Around the magnets of an outer-rotor motor goes a ring that carries them and closes their magnetic circuit. Take its open end as z 0.

Inside it, 28 magnets of alternating polarity are bonded, z 0 to 10. They are 5.5 mm wide and 63.8 mm across outside, and give about 0.8 T in the air gap. An aluminium disc with a 64.69 mm rim, 2.3 mm wide, enters from the far end and stops at z 10; it drives and centres the ring. Peak torque is 1.72 N m, speed up to 1,788 rpm.

A fixed wall of 66.8 mm surrounds the ring, and fixed feet stand at z 12.8. The air gap inside the magnets is 0.4 mm. During assembly the rotor must touch the wall before the magnets touch the stator. Indoor air, 1,500 a year.

The ring has to lead half of each pole's flux to its neighbour, so it must be steel, and as thick as the room allows. I take 66.2 mm outside: 0.3 mm clear of the wall, which is less than the air gap, so the wall guides the rotor in. That leaves 1.2 mm behind the magnets, or about 0.8 × 2.75 / 1.2 = 1.8 T. This is high, near saturation, but there is no room for more.

The flux hardly changes as seen from the ring, so it needs no laminations. Mild steel S235 tube, turned, bored and parted off in one chucking, wastes little and keeps both bores true. Zinc plating stops rust.

The bore is 63.8 mm for the magnets. At z 10 it steps to 64.6 mm, a 0.09 mm press on the disc, and the step is the stop. Length is 12.3 mm, 0.5 mm short of the feet. The mouth of the seat has a 0.3 mm chamfer for pressing.

The part in CadQuery (millimetres):

```python
"""Rotor yoke."""

import cadquery as cq

LEAD_IN = 0.3
STATOR_D = 60
AIR_GAP = 0.4
MAGNET_T = 1.5
MAGNET_L = 10
YOKE_BORE = STATOR_D + 2 * (AIR_GAP + MAGNET_T)
YOKE_D = 66.2
YOKE_SEAT_D = 64.6
YOKE_L = 12.3

yoke = (
    cq.Workplane("XY")
    .circle(YOKE_D / 2)
    .extrude(YOKE_L)
    .faces(">Z")
    .workplane()
    .cboreHole(YOKE_BORE, YOKE_SEAT_D, YOKE_L - MAGNET_L)
)
outer_end = yoke.faces("<Z").edges(cq.selectors.RadiusNthSelector(-1))
seat_end = yoke.faces(">Z").edges(cq.selectors.RadiusNthSelector(0))
yoke = yoke.newObject(outer_end.vals() + seat_end.vals()).chamfer(LEAD_IN)

result = yoke
```
